- One side of a cover over the tip of a jib. It keeps hands away from the rope sheave and the rope in its groove.
- Datum: centre of a steel ring, Ø370, on whose top face the cover stands; x points outwards along the jib. That face is 2.8 m above the floor.
- A mirrored half meets it on the plane y = 0. A flat lid, cut to suit, lies on both at z = 193.5.
- Inside: the arm, 110 wide × 150 high, comes in from behind and ends at x = -6; a block 73 wide goes on to x = 92.
- Sheave: Ø122 × 18, axis across the jib at x = 65, z = 130. The gap in front of it must stay under the rope's 5 mm.
- The rope drops at x = 122, y = 0.
- Load: knocks from hooks and hands only. Indoors.
- 150 a year.

The cover also has to keep the rope in, so the nose decides the shape. It leans back and passes the sheave's rim at 3.8 mm, less than the rope's thickness. Its flat is still about 30 mm wide inside there for both halves together, so the gap is even across the 18 mm sheave.

From the nose the wall turns through a slanted facet into a long side. At the height of the arm's top the side still clears it by about 13 mm. All facets lean inwards, and the foot stays within the Ø370 ring. Behind, the side turns in towards the arm.

An open back wouldn't keep hands out: over the arm it would leave 193.5 - 150 - 8 = 35.5 mm, as an 8 mm steel strip lies on the arm's top, and beside the arm up to 48 mm, and the rope runs onto the sheave about 180 mm further in. So the back closes to 3 mm from the arm's sides and the strip, and to about 11 mm from the arm's top beside the strip. Over the strip a slot 20 mm wide for both halves together runs up to the lid. The rope enters there, and the 18 mm sheave passes it when the cover is slid on from the front. ISO 13857 asks for 120 mm behind a slot of that width, and the sheave's nearest edge is 125 mm in. The other half needs the same back, mirrored, which is asked of its designer.

From the floor the height guards the sheave too, as its axis is 2.8 + 0.13 = 2.93 m up, out of a standing person's reach. From a ladder a hand can still touch the bare rope where it runs into the slot, so the balancer must be switched off at its main switch before anyone works up there, and the manual and a label on the cover must say so.

Three flat facets and the back need only three bends, so the half is cut by laser from 1.5 mm steel sheet and bent on a brake with a 2 mm inside radius. Splitting the cover in the middle keeps each blank open enough to bend. Steel lets it be welded to the ring, the lid and the other half, then powder coated as one.

The part in FreeCAD (millimetres):

```python
"""Near hood."""

import FreeCAD as App
import Part
from FreeCAD import Vector

RING_D = 370
RING_X = 1238
HOOD_H, HOOD_T, HOOD_BEND = 195, 1.52, 2
HOOD_FOOT = [(1092, 105), (1325, 105), (1388, 42)]  # half outlines, from the back to the nose
HOOD_TOP = [(1122, 59), (1308, 59), (1361, 6)]  # the nose ends in a flat between its two bends
OUTER_W, OUTER_H, OUTER_R, STRIP_T = 110, 150, 20, 7.94  # the arm that comes in from behind, and the strip on its top
BACK_GAP, ROPE_SLOT = 3, 20  # the back's gap to arm and strip, and its slot for the rope, which the 18 wide sheave passes when the hood is slid on


def both_halves(half):
    return [(x - RING_X, -y) for x, y in half] + [(x - RING_X, y) for x, y in half[::-1]]


def hood_facets():
    """The outside of the hood's five facets and its back, each as a point and a normal that looks out."""
    foot = [Vector(x, y, 0) for x, y in both_halves(HOOD_FOOT)]
    top = [Vector(x, y, HOOD_H) for x, y in both_halves(HOOD_TOP)]
    return [(a, (b - a).cross(c - a).normalize()) for a, b, c in zip(foot, foot[1:] + foot[:1], top)]


def hood_body(inset, radius):
    body = Part.makeBox(2 * RING_D, RING_D, HOOD_H + 20, Vector(-RING_D, -RING_D / 2, -10))
    size = 4 * RING_D
    for point, normal in hood_facets():
        outside = Part.makeBox(size, size, size, Vector(-size / 2, -size / 2, 0))
        place = App.Placement(point - normal * inset, App.Rotation(Vector(0, 0, 1), normal))
        body = body.cut(outside.transformed(place.toMatrix()))
    body = body.Solids[0]
    return body.makeFillet(radius, [e for e in body.Edges if e.BoundBox.ZLength > HOOD_H])


def hood_shell():
    return hood_body(0, HOOD_BEND + HOOD_T).cut(hood_body(HOOD_T, HOOD_BEND))


body = hood_shell()
side = -1

# the way in through the back, for the arm and over it for the rope
way_w = OUTER_W + 2 * BACK_GAP
way_h = OUTER_H + STRIP_T + BACK_GAP
arm_way = Part.makeBox(RING_D, way_w, 2 * way_h, Vector(-RING_D, -way_w / 2, -way_h))
arm_way = arm_way.makeFillet(OUTER_R, [e for e in arm_way.Edges if e.BoundBox.XLength > RING_D / 2])
rope_way = Part.makeBox(RING_D, ROPE_SLOT, 2 * HOOD_H, Vector(-RING_D, -ROPE_SLOT / 2, -HOOD_H))

half = body.cut(arm_way).cut(rope_way)
half = half.common(Part.makeBox(2 * RING_D, RING_D, HOOD_H - HOOD_T, Vector(-RING_D, (side - 1) * RING_D / 2, 0)))

result = half.removeSplitter()
Part.show(result)
```
